We need the front half of a guard round a swinging crank at a paint robot's shoulder. It keeps hands and overspray out, and rides on the arm.

Datum: the shoulder axis, x forward, y up the arm, z to the robot's right from its middle. The arm's neck has a flat front face at x = 135, from y = 115 upward, with two M10 threads at y = 132, z = 60 and 96. Nothing else is there to fix to. The screws are M10 x 25, with a 3 mm steel strap between their heads and the guard.

Inside, crank and rod sweep a radius of 139.5 mm, from z = 32 outward. A fixed turret boss passes at z = 130. The arm's own right leg, a round-ended plate of 139 mm radius, stands between the crank and that boss, from z = 94 to 128. Cables need the space below z = 5. Under the axis, keep within 190 mm radius.

The rear half is a separate piece and ends at x = -2. The bearings inside are sealed, so a gap of 5 mm between the halves is allowed. It bears knocks and solvent wiping only. Yearly need: 400.

The guard is a half-round tray, closed on the inner side and open toward the turret. The arm's right leg fills that open side but for a gap of about 7 mm, too narrow for a finger to reach the crank more than 30 mm further in. The shape has no undercut for a sand mould, and A356 keeps it light on a moving arm.

Walls 104 mm deep without draft would tear the sand, so they lean inward by 1° from the rim to the floor. That takes 1.7 mm off the inside radius at the floor and still leaves 4.8 mm to the rod. The flap's two faces, the edge under the neck at y = 113 and the edge at x = 2 are as deep, but must end up square, so that the flap sits flat and the gap stays 4 mm. They are cast 3 mm over, with the foundry's draft on top of that, and milled to size. The model is the finished part; `hood_casting(1, 3)` gives the casting with the extra 3 mm.

At the rim the inside radius is 146 mm, 6.5 mm more than the rod sweeps, and at the floor it is 144.3 mm. With a 6 mm wall the outside is 152 mm at the rim and 150.2 mm at the floor. The floor is 5 mm thick, from z = 24 to 29, which leaves 3 mm to the crank. The open rim stops at z = 128, 2 mm short of the turret boss.

It seats on the neck's front face alone, through a 10 mm thick flap with two 11 mm holes. If it also had to meet the rear half, the edges of two castings, each held by its own flap, would have to fit each other. So it ends at x = 2 and leaves a 4 mm gap. The floor's outer edge is rounded to 4 mm and the flap's top corner to 6 mm, for hands and for wiping.

The part in build123d (millimetres):

```python
"""Crank hood."""

import math
from typing import NamedTuple
from build123d import *

ADD, CUT, KEEP = Mode.ADD, Mode.SUBTRACT, Mode.INTERSECT
HERE = Location()
PITCH = {3: 0.5, 4: 0.7, 5: 0.8, 6: 1, 8: 1.25, 10: 1.5, 12: 1.75, 16: 2, 20: 2.5, 24: 3, 30: 2}
CLEAR = {3: 3.4, 4: 4.5, 5: 5.5, 6: 6.6, 8: 9, 10: 11, 12: 13.5, 16: 17.5}
COUNTERBORE = {4: 7.5, 5: 10, 6: 11, 8: 15, 10: 18, 12: 20, 16: 26}
HEX = "ISO4017"
SUNK = "ISO10642"


def sin(a):
    return math.sin(math.radians(a))


def cos(a):
    return math.cos(math.radians(a))


def polar(r, a, centre=(0, 0)):
    return centre[0] + r * cos(a), centre[1] + r * sin(a)


def heading(a, b):
    return math.degrees(math.atan2(b[1] - a[1], b[0] - a[0]))


def grid(xs, ys):
    return [(x, y) for x in xs for y in ys]


def rect(x0, x1, y0, y1, r=0):
    return [(x0, y0, r), (x1, y0, r), (x1, y1, r), (x0, y1, r)]


def around(centre, r, a0, a1):
    """Corners whose fillets run together into one arc, anticlockwise from a0 to a1."""
    count = math.ceil((a1 - a0) / 100)
    step = (a1 - a0) / count
    return [(*polar(r / cos(step / 2), a0 + step * (k + 0.5), centre), r) for k in range(count)]


def wrap(before, centre, r, after):
    """From one corner anticlockwise round a circle to the next, on its tangents."""
    a0, a1 = (heading(centre, p) + s * math.degrees(math.acos(r / math.dist(centre, p[:2]))) for p, s in ((before, 1), (after, -1)))
    return [before, *around(centre, r, a0, a0 + (a1 - a0) % 360), after]


def corners(points):
    """Each corner of a closed outline with the ways to its neighbours and its radius or chamfer."""
    for before, p, after in zip(points[-1:] + points[:-1], points, points[1:] + points[:1]):
        at = Vector(*p[:2])
        yield at, (Vector(*before[:2]) - at).normalized(), (Vector(*after[:2]) - at).normalized(), p[2] if len(p) > 2 else 0


def inset(points, by):
    """An anticlockwise outline moved inward."""
    out = []
    for at, back, on, r in corners(points):
        turn = on.cross(back).Z
        moved = at + (back + on) * (by / turn)
        out.append((moved.X, moved.Y, max(r - math.copysign(1, turn) * by, 3) if r else 0))
    return out


def chamfered(profile):
    """A turned profile of (diameter, z, chamfer) as (radius, z) points."""
    out = []
    for at, back, on, c in corners([(p[0] / 2, *p[1:]) for p in profile]):
        out += [at + back * c, at + on * c] if c else [at]
    return [(p.X, p.Y) for p in out]


def up(z):
    return Pos(0, 0, z)


def down(z):
    """A face at z that looks along -Z; its y runs against the piece's."""
    return Pos(0, 0, z) * Rot(180, 0, 0)


def face(origin, x_dir, z_dir):
    return Plane(origin, x_dir, z_dir).location


class Screws(NamedTuple):
    """A pattern of screws: their heads bear on seat, and the thread begins grip below it."""
    standard: str
    d: int
    length: int
    seat: Location
    points: list
    grip: float
    sunk: float = 0

    def places(self, *frames):
        return [frame * self.seat * Pos(*p) for frame in frames or [HERE] for p in self.points]

    @property
    def thread_end(self):
        return self.length + 2 * PITCH[self.d]


NECK_REAR = -98
NECK_FRONT = 135
NECK_LOW = 115
HOOD_R = 152
HOOD_IN = 24
HOOD_OUT = 128
HOOD_GAP = 4
HOOD_DRAFT = 1  # degrees, so that the walls leave the sand
STRAP_T = 3
HOOD_FRONT_SCREWS = Screws(HEX, 10, 25, face((NECK_FRONT + 10 + STRAP_T, 132, 78), (0, 0, 1), (1, 0, 0)), grid((-18, 18), (0,)), 10 + STRAP_T)
HOOD_REAR_SCREWS = HOOD_FRONT_SCREWS._replace(length=30, seat=face((NECK_REAR - 10 - STRAP_T, 132, 78), (0, 0, 1), (-1, 0, 0)))


def outline(points, on=HERE):
    """A sketch through corners (x, y, radius)."""
    marks = []
    for at, back, ahead, r in corners(points):
        half = math.acos(max(-1, min(1, back.dot(ahead)))) / 2
        reach = r / math.tan(half)
        marks.append((at + back * reach, at + (back + ahead).normalized() * (r / math.sin(half) - r) if r else None, at + ahead * reach))
    with BuildSketch(Plane(on)) as sketch:
        with BuildLine():
            for (start, middle, end), following in zip(marks, marks[1:] + marks[:1]):
                if middle is not None:
                    ThreePointArc(start, middle, end)
                if (following[0] - end).length > 1e-4:
                    Line(end, following[0])
        make_face()
    return sketch.sketch


def slab(points, z0, z1, on=HERE, mode=ADD, draft=0, edge=0):
    """An outline extruded from z0 to z1, with draft toward z1 and a radius on the edge there."""
    with BuildPart() as block:
        extrude(outline(points, up(z0)) if z1 > z0 else outline([(p[0], -p[1], *p[2:]) for p in points], down(z0)), abs(z1 - z0), taper=draft)
        if edge:
            fillet(block.faces().sort_by(Axis.Z)[-1 if z1 > z0 else 0].edges(), edge)
    add(on * block.part, mode=mode)


def crown(rows, radii, on=HERE, mode=ADD):
    """A hood lofted through (outline, z) rows, with a radius on each edge after the first."""
    with BuildPart() as hood:
        loft([outline(points, up(z)) for points, z in rows], ruled=True)
        for (_, z), r in zip(rows[1:], radii):
            fillet([e for e in hood.edges() if abs((e @ 0).Z - z) < 1e-3 and abs((e @ 1).Z - z) < 1e-3], r)
    add(on * hood.part, mode=mode)


def turned(profile, places=(HERE,), mode=ADD):
    with BuildPart() as body:
        revolve(outline(chamfered(profile), Plane.XZ.location), Axis.Z)
    add([place * body.part for place in places], mode=mode)


def clearance(screws, *frames):
    d, low = CLEAR[screws.d], -screws.grip - 0.5
    if screws.standard == SUNK:
        head = 2.24 * screws.d
        top = [(d, (d - head) / 2), (head + 0.6, 0.3), (0, 0.3)]
    elif screws.sunk:
        top = [(d, 0), (COUNTERBORE[screws.d], 0), (COUNTERBORE[screws.d], screws.sunk), (0, screws.sunk)]
    else:
        top = [(d, 0), (0, 0)]
    turned([(0, low), (d, low), *top], screws.places(*frames), CUT)


def hood_skin(rear, front, lean):
    """The outside where its wall has leaned in so far. The flaps' faces are milled, and stay square."""
    r, top, a0, a1 = HOOD_R - lean, 150 - lean, 142.6, 5.5
    low, high = ((x, (r - x * cos(a)) / sin(a), bend) for x, a, bend in ((rear, a0, 30), (front, a1, 100)))  # where the wall runs into the flaps
    return [(rear, top, 6), low, *around((0, 0), r, a0, a1 + 360), high, (front, top, 6)]


def hood_casting(side, stock=0):
    """The front (1) or rear (-1) half. Each seats on its own face of the neck, so that nothing has to fit between cast faces. The stock is left for the mill."""
    front, rear = NECK_FRONT + 10 + stock, NECK_REAR - 10 - stock
    lean = lambda z: (HOOD_OUT - z) * math.tan(math.radians(HOOD_DRAFT))
    room = wrap((NECK_REAR + 14, 120), (0, 0), HOOD_R - 6, (NECK_FRONT - 6, 120))
    with BuildPart() as hood:
        crown([(hood_skin(rear, front, lean(z)), z) for z in (HOOD_OUT, HOOD_IN)], [4])
        slab(rect(NECK_REAR + stock, NECK_FRONT - stock, NECK_LOW - 2 + stock, 160), 0, 150, mode=CUT)
        crown([(room, HOOD_OUT), (inset(room, lean(HOOD_IN + 5)), HOOD_IN + 5)], [], mode=CUT)
        slab(rect(HOOD_GAP / 2 - stock, 200, -200, 200), 0, 150, Rot(0, 0, 90 - 90 * side), KEEP)
    return hood.part


side = 1

with BuildPart() as hood:
    add(hood_casting(side))
    clearance(HOOD_FRONT_SCREWS if side > 0 else HOOD_REAR_SCREWS)

result = hood.part
```
